- Protects the front glass of a drone's wide-angle camera when the aircraft lands on its nose or is put down carelessly.
- Datum: the camera's tilt axis; distances go forward along the lens, in mm.
- Lens barrel: 16.4 in diameter from 7 to 13, behind it a shoulder 18 across. The domed glass peaks at 14.6.
- The camera sees 155°, corner to corner; the picture must stay clear.
- It swings from 0 to 35° between two walls 21.6 apart.
- A finger may push on the lens with 30 N.
- It must come off by hand for cleaning, and stay on in flight.
- 10,000 a year.

A soft ring that grips by its own stretch needs no fastener, so I mould it in TPU. Its bore is 2 % under the barrel's diameter over 3 mm of length, and it pushes on until it meets the shoulder at 7 mm. Further forward it is relieved to a radius of about 9.2 mm, so only the grip touches the barrel.

The rim ends at 13.5 mm, behind the top of the glass. From it rise four petals. The two long ones, above and below, reach 15.4 mm, 0.8 mm past the glass, so a flat surface meets them first. The two at the sides stop at 14.3 mm. The gaps between the petals lie toward the picture's corners, where the view is widest. Whether the long tips stay out of the picture has to be tested with the camera.

As moulded, the ring is 20.4 mm across and 21.0 mm over the side petals, which leaves 0.3 mm to each wall. The barrel stretches the bore by 0.16 mm a side; even if the side petals move out by as much, 0.14 mm stays free.

The model, in FreeCAD:

```python
"""Lens hood. Along the lens's axis, z measured from the pivot; the long petals lie on y."""

import FreeCAD as App
import Part
from FreeCAD import Vector

LENS_D = 16.4
HOOD_D = 20.4


def face(profile):
    """A face in the YZ plane from its (y, z) corners."""
    points = [Vector(0, y, z) for y, z in profile]
    return Part.Face(Part.makePolygon(points + points[:1]))


def turned(profile):
    """A solid of revolution about z from its (radius, z) corners, its seam on +y."""
    return face(profile).revolve(Vector(0, 0, 0), Vector(0, 0, 1), 360)


def across(profile, x0, x1):
    """A (y, z) profile, extruded along x."""
    return face(profile).translated(Vector(x0, 0, 0)).extrude(Vector(x1 - x0, 0, 0))


HOOD_BACK, HOOD_RIM, HOOD_TIP = 7, 13.5, 15.4

grip, recess, r = 0.98 * LENS_D / 2, HOOD_D / 2 - 1, HOOD_D / 2
hood = turned([(grip, HOOD_BACK), (r - 0.8, HOOD_BACK), (r, HOOD_RIM - 2), (r + 0.03, HOOD_RIM), (recess, HOOD_RIM), (recess - 0.1, HOOD_BACK + 4), (grip, HOOD_BACK + 3)])
petals = []
for angles, wide, out, tip in (((90, 270), 4.8, 0.9, HOOD_TIP), ((0, 180), 2.8, 0.3, HOOD_RIM + 0.8)):
    ring = turned([(recess + 0.3, HOOD_BACK + 2), (r - 0.6, HOOD_BACK + 2), (r + out, HOOD_RIM), (r + out - 0.3, tip), (recess + 0.5, tip), (recess + 0.2, HOOD_RIM - 0.5)])
    petal = ring.common(across([(-wide + 0.3, HOOD_BACK), (wide - 0.3, HOOD_BACK), (wide, HOOD_RIM), (wide - 1.5, HOOD_TIP + 0.1), (1.5 - wide, HOOD_TIP + 0.1), (-wide, HOOD_RIM)], 0, 15))
    petals += [petal.rotated(Vector(0, 0, 0), Vector(0, 0, 1), a) for a in angles]

result = hood.multiFuse(petals).removeSplitter()
Part.show(result)
```
